An optical encoder sits on the outer side of a wearer's ankle, where it meets chair legs and door frames. It needs a cover. Datum: the mounting face and the ankle's axis; y points up the shank.

- Encoder: 17 mm thick. Its outline is a 15 mm radius round the axis, running up to a top edge at y = 27 with 3 mm corners, 30 mm wide.
- Two M3 screws at x = ±10, y = 22.5 hold the encoder; 25 mm long, they may hold the cover too. The threads behind the mounting face are 7 mm deep.
- A plug 14 mm wide leaves through the top edge, 4 to 12 mm from the mounting face.
- A screw head on the frame begins at y = 32.2.
- Dry indoor use; 24 a year.

The encoder's own screws are the natural fixing, so the cover is a cap that they clamp on top of it. With a 2 mm top over 17 mm of encoder, a 25 mm screw still enters its thread by 6 mm.

The walls are 2 mm and follow the encoder's outline at a 0.4 mm gap, enough for a printed part to slip on. That puts the upper edge at y = 29.4, clear of the frame's screw head. The rim ends 0.3 mm short of the mounting face, so the cap bears on the encoder and not on its own edge.

The top edge has a notch 16 mm wide, open toward the mounting face. It leaves 1 mm on each side of the plug and 2 mm above it, so the cover comes off without unplugging anything.

The outer edge has a 1 mm chamfer so that it slides off obstacles. PA12 from the powder printer is tough under knocks, and 24 a year would not pay for a mould.

The model, in build123d:

```python
"""Encoder cover. z = 0 is its outer face; the encoder's mounting face lies at z = -19."""

from functools import cache
from math import acos, atan2, cos, hypot, sin
from build123d import *

CLEAR = {2: 2.4, 3: 3.4, 4: 4.5, 5: 5.5}  # ISO 273 clearance holes
PRINT_WALL = 2
ENCODER_W, ENCODER_TOP, ENCODER_T, ENCODER_SCREW = 30, 27, 17, (10, 22.5)
HIGH = (Align.CENTER, Align.CENTER, Align.MAX)
CUT = Mode.SUBTRACT


def wrapped(*circles):
    """The outline of a band drawn anticlockwise round circles (x, y, r); a negative r is a hollow."""
    spans = []
    for (ax, ay, ar), (bx, by, br) in zip(circles, circles[1:] + circles[:1]):
        out = atan2(by - ay, bx - ax) - acos((ar - br) / hypot(bx - ax, by - ay))
        spans.append(((ax + ar * cos(out), ay + ar * sin(out)), (bx + br * cos(out), by + br * sin(out))))
    with BuildSketch() as outline:
        with BuildLine():
            for (start, end), (onward, _) in zip(spans, spans[1:] + spans[:1]):
                span = Line(start, end)
                TangentArc(end, onward, tangent=span % 1)
        make_face()
    return outline.sketch


def holes(diameter, points, plane=Plane.XY):
    """A sketch of equal round holes."""
    with BuildSketch(plane) as sketch:
        with Locations(*points):
            Circle(diameter / 2)
    return sketch.sketch


ENCODER_SCREWS = [(side * ENCODER_SCREW[0], ENCODER_SCREW[1]) for side in (-1, 1)]


def encoder_outline(grow=0):
    corner = ENCODER_W / 2 - 3
    return wrapped((0, 0, ENCODER_W / 2 + grow), (corner, ENCODER_TOP - 3, 3 + grow), (-corner, ENCODER_TOP - 3, 3 + grow))


@cache
def make_encoder_cover():
    with BuildPart() as cover:
        extrude(encoder_outline(0.4 + PRINT_WALL), amount=ENCODER_T + PRINT_WALL - 0.3, dir=(0, 0, -1))
        chamfer(cover.edges().group_by(Axis.Z)[-1], 1)
        with Locations((0, 0, -PRINT_WALL)):
            add(extrude(encoder_outline(0.4), amount=-ENCODER_T, mode=Mode.PRIVATE), mode=CUT)
        with Locations((0, ENCODER_TOP, -PRINT_WALL - 3)):  # notch for the plug
            Box(16, 10, ENCODER_T, align=HIGH, mode=CUT)
        extrude(holes(CLEAR[3], ENCODER_SCREWS), amount=-PRINT_WALL, mode=CUT)
    return cover.part


result = make_encoder_cover()
```
